- Gives a small walking robot its grip on a smooth laboratory floor.
- Sits under a flat aluminium sole, 80 × 120 mm with 3 mm corners. The ankle's axis stands 22 mm from the inner edge and 50 mm from the toe.
- The sole has a field of 4 mm holes, from 41 to 65 mm off the inner edge and from 16 to 104 mm behind the toe.
- The robot weighs up to 3 kg and stands on one foot at each step. It balances right out to the edges of the sole.
- The floor is dry and flat, but may have a cable or a grain of dirt on it.
- Four a year, left and right feet together.

Grip and a wide stance are what count here. Natural rubber grips a dry floor, and a flat shape can be laser cut from sheet without a die.

I make it a frame instead of a full sheet. The 8 mm rim follows the sole's outline, so the robot stands on the widest base the sole allows. A grain under the open middle, 64 × 104 mm, can't make it rock unless it is higher than the 4 mm rubber. A cable under the foot always crosses the rim, though, and the foot can rock on it, as it can on a grain under the rim. The pad doesn't prevent that, so it misses the brief there. The opening also leaves the sole's holes free.

The rim has about 2,900 mm² of contact. With 29.4 N on one foot that is 0.01 N/mm², so the rubber hardly sinks. The 8 mm width is also the glue joint. Both faces are alike, so the same pad turned over fits the other foot.

What to do about a cable, or a grain under the rim, is the lead engineer's choice, because I know of no pad that copes with them and keeps the full stance. A pad that reaches all four corners of the sole rocks on whatever lifts one of them, and rubber soft enough to swallow a cable would give way at the edges too. Three small feet wouldn't rock on anything thinner than the rubber, but halfway along the sole the stance would be little more than 40 mm wide instead of 80 mm. I would keep the frame and change the brief to a cleared floor. Until that is decided, the floor must be cleared before the robot walks.

CAD program (build123d, mm):

```python
"""Sole pad."""

from build123d import *

PAD_T = 4
SOLE_IN, SOLE_OUT, SOLE_TOE, SOLE_HEEL, PAD_RIM = 22, 58, 50, 70, 8
CUT = Mode.SUBTRACT


def outline(corners, r=0):
    """A polygon; r rounds all its corners."""
    with BuildSketch() as s:
        Polygon(*corners, align=None)
        if r:
            fillet(s.vertices(), r)
    return s.sketch


def plate(xs, ys, r=0):
    """A rectangle between two values on each axis."""
    (x0, x1), (y0, y1) = sorted(xs), sorted(ys)
    return outline([(x0, y0), (x1, y0), (x1, y1), (x0, y1)], r)


with BuildPart() as pad:
    with BuildSketch():
        add(plate((-SOLE_IN, SOLE_OUT), (-SOLE_TOE, SOLE_HEEL), 3))
        add(plate((PAD_RIM - SOLE_IN, SOLE_OUT - PAD_RIM), (PAD_RIM - SOLE_TOE, SOLE_HEEL - PAD_RIM), 3), mode=CUT)
    extrude(amount=PAD_T)

result = pad.part
```
